Eight posts hold a quadcopter's battery deck above its body.

From the post's lower end face:
- The body plate lies against 0 and the deck against 35 mm. Both are 1.5 mm thick, with 3.2 mm holes.
- An M3×6 button head screw comes through each plate on the post's axis.
- The length must hold within 0.04 mm, because a camera holder is nipped between the same two plates.

The front pair stands 31 mm apart, centre to centre, before a camera lens that needs at least 23 mm of clear view between them. The deck carries 2.1 N of battery and camera, several times that in a hard landing. Pilots take the deck off often. Outdoor use; 40,000 a year.

Frequent removal of the deck asks for metal threads, and weight for a light metal, so the post is aluminium 6061-T6. It is turned from drawn bar, which at this quantity needs only facing, chamfering, drilling and tapping at each end, then anodised for the weather.

The view would allow 8 mm across. I take 5 mm, which leaves 26 mm between the front pair and still 1 mm of wall outside an M3 thread. The load is trivial for eight such posts.

An M3×6 screw loses 1.5 mm to the plate and enters 4.5 mm, one and a half diameters. The thread is 7 mm deep, so the screw never bottoms before its head clamps. The tapping drill goes to 9 mm for the tap's lead, and over 15 mm of the middle stays solid. The thread mouths open to 3.3 mm and the rims have 0.2 mm chamfers. Both ends are alike, so it can't be fitted upside down.

The model, in CadQuery:

```python
"""Post."""

import math
import cadquery as cq

POST_D, POST_H = 5, 35
POST_CHAMFER = 0.2
THREAD_D, THREAD_PITCH = 3, 0.5
THREAD_DEPTH, TAP_DRILL_DEPTH = 7, 9
THREAD_MOUTH_D, DRILL_POINT = 3.3, 118

core, mouth = (THREAD_D - THREAD_PITCH) / 2, THREAD_MOUTH_D / 2
point = core / math.tan(math.radians(DRILL_POINT / 2))
hole = [(0, 0), (mouth, 0), (THREAD_D / 2, mouth - THREAD_D / 2), (THREAD_D / 2, THREAD_DEPTH), (core, THREAD_DEPTH), (core, TAP_DRILL_DEPTH), (0, TAP_DRILL_DEPTH + point)]
bottom_hole = cq.Workplane("XZ").polyline(hole).close().revolve(360, (0, 0), (0, 1))
top_hole = bottom_hole.mirror("XY", (0, 0, POST_H / 2))

post = (
    cq.Workplane("XY")
    .circle(POST_D / 2)
    .extrude(POST_H)
    .edges("%CIRCLE")
    .chamfer(POST_CHAMFER)
    .cut(bottom_hole)
    .cut(top_hole)
)

result = post
```
